The wearer's wrist lies in a hard half shell of a worn robot arm, and this piece goes between them. The shell has a 37 mm inner radius and is 52 mm long; strap slots pierce it from 75 degrees each side of the middle, and the strap draws the wrist down into the shell. Wrists measure 140 to 200 mm round. The elbow's drive lifts across the shell: with the forearm unturned, holding a 3 kg load presses the wrist onto one flank, 90 degrees from the middle, with up to 43 N, and a peak of the drive with 224 N. It is worn against skin or a sleeve indoors, and five sets are built a year.

Foam 8 mm thick brings the shell's 37 mm down to 29 mm, so wrists of up to 182 mm round just drop in. The largest, 200 mm round, has a radius of 31.8 mm and squeezes the foam by 2.8 mm, which soft foam allows. Smaller ones are drawn to the bottom by the strap.

A plain pad, 40 mm wide and ending short of the strap slots at 72 degrees, would stop 18 degrees short of where the load presses. Seen from the loaded flank, the part of it under the smallest wrist, 22.3 mm in radius, is 22.3 × (1 − cos 72°) = 15.4 mm high. There the 3 kg load would press with 43 / (15.4 × 40) = 0.07 MPa, and the drive's peak with 0.36 MPa.

That is too much, so the pad is 50 mm wide, 1 mm inside each end of the shell, and has a tongue 24 mm wide and 23 mm long at each end. The tongues lie on the hand's side, where they pass the strap slots by 2.5 mm and the shell runs on to 133 degrees. They reach 108 degrees and add 13.8 × 24 mm, so the load presses with 43 / (15.4 × 50 + 13.8 × 24) = 0.04 MPa. The drive's peak then gives about 0.20 MPa, which is acceptable only briefly.

Beside the strap slots the pad still ends at 72 degrees each side, about 2 mm short of them, where it would otherwise snag the strap. Foam bends into the shell by itself, so the pad is cut flat from sheet in one piece with its tongues, 93 mm along its outer face and 139 mm over the tongues, and glued in. A worn pad is peeled out and replaced.

The part in build123d (millimetres):

```python
"""Wrist pad."""

import math
from build123d import *

ROTOR_BORE = 74
WRIST_PAD_W = 50
WRIST_PAD_T = 8
WRIST_PAD_SPAN = 72
WRIST_TONGUE_W, WRIST_TONGUE_SPAN = 24, 108  # on the hand's side, past the strap slots


def polar(r, angle):
    return Vector(r * math.cos(math.radians(angle)), r * math.sin(math.radians(angle)))


def on_arc(r, angle, z=0):
    """A point at radius r; the angle runs from -Y, the pad's middle, toward +X."""
    return polar(r, angle - 90) + Vector(0, 0, z)


def sector(inner, outer, start, end, z=0, corner=0):
    with BuildSketch(Plane.XY.offset(z)) as shape:
        with BuildLine():
            CenterArc((0, 0), outer, start - 90, end - start)
            Line(on_arc(outer, end), on_arc(inner, end))
            CenterArc((0, 0), inner, end - 90, start - end)
            Line(on_arc(inner, start), on_arc(outer, start))
        make_face()
        if corner:
            fillet(shape.vertices(), corner)
    return shape.sketch


def prism(sketch, amount, way=(0, 0, 1), **how):
    """Extrudes a sketch into the current piece."""
    extrude(sketch, amount=amount, dir=way, **how)


with BuildPart() as pad:
    prism(sector(ROTOR_BORE / 2 - WRIST_PAD_T, ROTOR_BORE / 2, -WRIST_PAD_SPAN, WRIST_PAD_SPAN), WRIST_PAD_W)
    prism(sector(ROTOR_BORE / 2 - WRIST_PAD_T, ROTOR_BORE / 2, -WRIST_TONGUE_SPAN, WRIST_TONGUE_SPAN), WRIST_TONGUE_W)  # both tongues; the hand is at z = 0

result = pad.part
```
